A two-pole breaker must open both poles when either one trips. This latch holds the first pole's pawl and takes the second pole's latch with it.

Origin: the 3 mm rocker shaft it turns on, and the first pole's middle plane (z).
- The pawl rests 0.8 mm deep on an edge at (-3, 6.3), in the layer z 2.8 to 4.6, with about 4.5 N.
- A trip plunger's collar pushes toward +x at (-6.4, -8); a bimetal pushes at (8.3, -6.5). They reach z 2.6 and 2.
- The rocker's 2 mm peg at (-6, -1.9) is the rest stop.
- A return spring, 5.6 mm inside, hooks in 4.4 mm from the shaft.
- The second latch has a hexagonal eye, 1.96 mm across flats, at (6.2, -2.3), z 20.6 to 22.4. The walls between have a 3.4 mm slot.

The contact fills z up to 1.5, a case boss starts at 6.3. Level with the collar and the bimetal, the contact keeps between x -3 and 5. Freeing both latches takes about 25 N mm, over 12° at most. It must insulate between poles. 66,000 a year.

Two poles at different voltages are joined here, so the latch and its cross pin are one moulding in glass-filled, flame-retardant PBT. A separate pin would add a joint to each of 66,000 pieces.

The arms are 1.8 mm thick and lie in the pawl's layer. The ledge's face is square to its radius within about 1°. The pawl's push therefore goes through the shaft, and only friction and the return spring resist the trip.

The cross pin is 2.8 mm thick at its root and tapers by the mould's draft, which leaves it free in the 3.4 mm slot. Half the torque passes through it: 12.5 / 6.6 = 1.9 N at 17 mm, or about 15 MPa at the root. At z 20.6 it steps down to 2 mm. The step locates the second latch, and 0.04 mm of interference on the hexagon's flats grips it.

The 5.2 mm hub runs from z 1.6 to 6.2, between contact and boss, and fits inside the spring. A shoulder meets the rocker's peg.

The model, in CadQuery:

```python
"""Branch pin latch."""

import math
import cadquery as cq

DRAFT = 0.5
PLAY = 0.1
RIB_T = 1
SHAFT_D = 3
HUB_D = 5.2
LEVER_IN, LEVER_OUT, CONTACT_TOP, LATCH_TOP = 2.8, 4.6, 1.5, 6.2
LEDGE = (-3, 6.3)
LEDGE_ARM = ((-0.8, 2.1), LEDGE, (-4.4, 5.5), (-2.4, 0.6))
REST_PEG = (-6, -1.9)
REST_PEG_D = 2
TRIP_EYE = (6.2, -2.3)
TRIP_ARM_RADII = (2.3, 2)
TRIP_D = 2
TRIP_BODY = 2.8
DRAG_PEG, DRAG_ARM_RADII, DRAG_PEG_D = (8.3, -6.5), (2, 1.2), 1.8
PAD_X, PAD_T, PAD_YS, PAD_END, PAD_ARM_ROOT = -6.4, 1.2, (-9, -7.4), 1.2, ((0.8, -2), (-2.2, -1))
LATCH_SPRING_REACH = 4.4
POLE = 17.8
LEAD_IN = 0.4


def polar(radius, angle, centre=(0, 0)):
    return (centre[0] + radius * math.cos(math.radians(angle)), centre[1] + radius * math.sin(math.radians(angle)))


def heading(start, end):
    return math.degrees(math.atan2(end[1] - start[1], end[0] - start[0]))


def level(z):
    return cq.Workplane("XY", origin=(0, 0, z))


def arm(a, b, radii):
    """Two round ends and the tangents between them."""
    radius_a, radius_b = radii
    spread = math.degrees(math.acos((radius_a - radius_b) / math.dist(a, b)))
    tail = [polar(radius_a, heading(a, b) + turn, a) for turn in (spread, 180, -spread)]
    head = [polar(radius_b, heading(a, b) + turn, b) for turn in (-spread, 0, spread)]
    return (
        level(LEVER_IN)
        .moveTo(*tail[0])
        .threePointArc(tail[1], tail[2])
        .lineTo(*head[0])
        .threePointArc(head[1], head[2])
        .close()
        .extrude(LEVER_OUT - LEVER_IN)
    )


def latch_lever():
    """A latch: ledge for the pawl, pad for the push pin's collar, peg behind the bimetal, and a shoulder that rests on the rocker's peg."""
    pad_y, shoulder = PAD_YS[0], REST_PEG[1] - REST_PEG_D / 2
    pad_arm = [*PAD_ARM_ROOT, (REST_PEG[0] + REST_PEG_D, shoulder), (PAD_X, shoulder), (PAD_X, pad_y), (PAD_X + PAD_T, pad_y)]
    thickness = LEVER_OUT - LEVER_IN
    lever = (
        level(LEVER_IN).polyline(LEDGE_ARM).close().extrude(thickness)
        .union(level(LEVER_IN).polyline(pad_arm).close().extrude(thickness))
        .union(arm((0, 0), TRIP_EYE, TRIP_ARM_RADII))
        .union(arm((0, 0), DRAG_PEG, DRAG_ARM_RADII))
    )
    pad = (
        level(LEVER_IN)
        .center(PAD_X + PAD_T / 2, sum(PAD_YS) / 2)
        .rect(PAD_T, PAD_YS[1] - PAD_YS[0])
        .extrude(PAD_END - LEVER_IN, taper=DRAFT)
    )
    peg = level(LEVER_IN).center(*DRAG_PEG).circle(DRAG_PEG_D / 2).extrude(PAD_END - LEVER_IN, taper=DRAFT)
    lever = lever.union(pad).union(peg)
    for end in (CONTACT_TOP + PLAY, LATCH_TOP):
        hub = level(LEVER_OUT).circle(HUB_D / 2).extrude(end - LEVER_OUT, taper=DRAFT)
        bore = level(LEVER_OUT).circle((SHAFT_D + 1.5 * PLAY) / 2).extrude(end - LEVER_OUT, taper=-DRAFT)
        lever = lever.union(hub).cut(bore)
    return lever


trip_body = level(LEVER_OUT).center(*TRIP_EYE).circle(TRIP_BODY / 2).extrude(POLE + LEVER_IN - LEVER_OUT, taper=DRAFT)
trip_pin = (
    level(POLE + LEVER_IN)
    .center(*TRIP_EYE)
    .circle(TRIP_D / 2)
    .extrude(LEVER_OUT + LEAD_IN - LEVER_IN)
    .faces(">Z")
    .edges()
    .chamfer(LEAD_IN)
)
spring_hole = (
    level(LEVER_IN)
    .center(*polar(LATCH_SPRING_REACH, heading((0, 0), TRIP_EYE)))
    .circle(RIB_T / 2)
    .extrude(LEVER_OUT - LEVER_IN)
)

result = latch_lever().union(trip_body).union(trip_pin).cut(spring_hole)
```
